A ball screw runs the length of a welded machine frame. It is fixed at the rear. This part holds the bearing at its free front end.

Datum: the front face of the frame's end plate, on the screw's axis, z forward.
- The plate is 11 thick here, with a 62 mm bore through it, machined square to the axis. It has four M5 threads on a 76 mm circle.
- The bearing is a 6002 (32 outside, 9 wide), pressed on the screw. It lies between z = -11 and -2, and the screw ends at z = -1.
- Frame length, screw length and heat can shift the screw's end by up to 4.7 either way. It must never be pushed endwise.
- Load is radial only: half the screw's weight, about 12 N, at up to 3,000 rpm.
- A cover in front has a 94 mm opening.
- Paper dust is present in front.

120 a year.

What matters here is room along the axis, and a bearing seat true to the plate's bore. The housing is turned from 6061 aluminium, with spigot and seat cut in one chucking so that they share an axis.

The spigot is 61.97 mm and fills the plate's 11 mm depth. The 32 mm seat is 15 mm deep and runs 4 mm on into the flange. That leaves 5 mm beyond the screw's end against the 4.7 mm shift, so a short frame can't press on it. In a long frame the bearing moves the other way, and a little under 4 mm of its width stays in the seat. For 12 N that is enough.

The bore is blind, which keeps dust out without a cap. Its 4 mm floor carries no load.

The flange is 90 x 8 mm and passes the cover's opening with 2 mm all round. Four 5.5 mm holes take the screws. Edges that enter a bore have 0.5 mm lead-ins.

The part in FreeCAD (millimetres):

```python
"""Tail housing."""

import math

import FreeCAD as App
import Part
from FreeCAD import Vector

SIDES = (-1, 1)


def grid(across, along):
    """The four corners of a centred hole pattern."""
    return [(i * across / 2, j * along / 2) for i in SIDES for j in SIDES]


def square_on(circle):
    """Four holes at 45 degrees on a pitch circle."""
    return grid(circle / math.sqrt(2), circle / math.sqrt(2))


clearance = {3: 3.4, 4: 4.5, 5: 5.5, 6: 6.6, 8: 9, 10: 11}
lead_in = 0.5
end_plate_t = 12
spot_face = 1
end_seat_t = end_plate_t - spot_face
bearing_d = 32
tail_d, tail_flange_d, tail_flange_t, tail_holes = 62, 90, 8, square_on(76)
tail_room = 4  # the bearing's seat runs on into the flange, and takes up the welded frame's length


def spin(profile):
    """Revolves (diameter, z) points about the z axis."""
    points = [Vector(d / 2, 0, z) for d, z in profile]
    face = Part.Face(Part.makePolygon(points + points[:1]))
    return face.revolve(Vector(0, 0, 0), Vector(0, 0, 1), 360)


c, d = lead_in, tail_d - 0.03
housing = spin([(0, tail_flange_t), (tail_flange_d - 2 * c, tail_flange_t), (tail_flange_d, tail_flange_t - c), (tail_flange_d, 0), (d, 0), (d, c - end_seat_t), (d - 2 * c, -end_seat_t),
                (bearing_d + 2 * c, -end_seat_t), (bearing_d, c - end_seat_t), (bearing_d, tail_room), (0, tail_room)])
housing = housing.cut([Part.makeCylinder(clearance[5] / 2, tail_flange_t, Vector(x, y, 0)) for x, y in tail_holes])

result = housing
Part.show(result)
```
